Two of these carry the door of an outdoor key box, so we need 100,000 a year. Each is pushed in from outside, and nobody may be able to drive it further in or grip it from outside.

Measure along the pin's axis from the seat in the housing, inward positive. A 4.0 mm drilled hole runs from 0 to 4.4 mm. Outward from the seat, a 118° drill cone opens into a 7 mm bore, and the outer skin is at least 4.7 mm away. The door's eye is 4.2 mm in diameter and lies from 4.9 to 10.8 mm. Beyond it are 11 mm of free space, from which a tool must be able to push the pin back out.

The door turns 90° on the pins. A pull of 100 N may fall on one of them. Rain reaches the pin.

Rain and a fixed press fit call for stainless steel 304. Cold heading forms the head without waste, and a rolled knurl gives the grip.

The shank is 3.9 mm, a running fit in the door's eye. Its last 4 mm under the head are knurled to 4.1 mm and bite 0.05 mm a side in the hole. With 100 N at the eye's middle, 3.85 mm from the knurl, bending is 385 N·mm / 5.8 mm³ = 66 MPa, which is low for this steel.

The head is 6.8 mm across with a cone that matches the drill point, so it seats fully and stops the pin. It is 3.5 mm long and ends at least 1.2 mm below the skin, with 0.1 mm round it, too little for pliers. The shank is 13 mm long and stands 2.2 mm out of the eye, where a tool can push it back. A 0.3 mm chamfer leads it in.

The model, in OpenSCAD:

```openscad
// Hinge pin. Its inner end lies on z = 0 and the seat at z = 13; +Z points outward, against the brief's measure.

$fn = 96;

PIN_D = 3.9;
PIN_L = 13;
PIN_EDGE = 0.3;
KNURL = [4.1, 4];
PIN_HEAD = [6.8, 3.5];
DRILL_POINT = 118;
SINK_SLOPE = 1 / tan(DRILL_POINT / 2);

module pin_profile() {
    r = PIN_D / 2;
    crest = KNURL[0] / 2;
    start = PIN_L - KNURL[1];
    head = PIN_HEAD[0] / 2;
    top = PIN_L + PIN_HEAD[1];

    polygon([
        [0, 0],
        [r - PIN_EDGE, 0],
        [r, PIN_EDGE],
        [r, start - PIN_EDGE],
        [crest, start],
        [crest, PIN_L],
        [head, PIN_L + (head - crest) * SINK_SLOPE],
        [head, top - PIN_EDGE],
        [head - PIN_EDGE, top],
        [0, top]
    ]);
}

rotate_extrude()
    pin_profile();
```
